Water must not enter a mated N plug in an outdoor cabinet. A seal inside the coupling does this job.

- It sits on the plug's flat shoulder, 15.0 mm across, around an outer contact of 8.0 mm.
- The mating socket's rim, about 9 to 13 mm across, presses on it. When the metal contacts butt, 1.2 mm is left between rim and shoulder.
- The seal should then be squeezed by 15 to 25 %, without keeping the contacts apart.
- The coupling nut turns around it with a 16.1 mm bore and must not rub on it.
- It has to stay in place when the plug is open, with no groove to hold it.
- Range: -40 to +70 °C. Quantity: 10,000 a year.

The gap of 1.2 mm sets the thickness: 1.5 mm sheet is squeezed by 20 %, in the middle of the range. Silicone stays soft at -40 °C.

A flat ring is enough here, and it can be die-cut from sheet without a mould. The bore is 7.7 mm, so it stretches by 4 % over the 8.0 mm contact and holds itself when the plug is open. The outside is 14.2 mm. That covers the whole rim of the mating socket and leaves about 0.9 mm all round to the turning nut, so the squeezed rubber can bulge without rubbing. The web of 3.25 mm is wide enough to cut cleanly.

The model, in CadQuery:

```python
"""Gasket."""

import cadquery as cq

GASKET_D, GASKET_BORE, GASKET_T = 14.2, 7.7, 1.5  # stretched onto the outer contact

result = (
    cq.Workplane("XY")
    .circle(GASKET_D / 2)
    .circle(GASKET_BORE / 2)
    .extrude(GASKET_T)
)
```
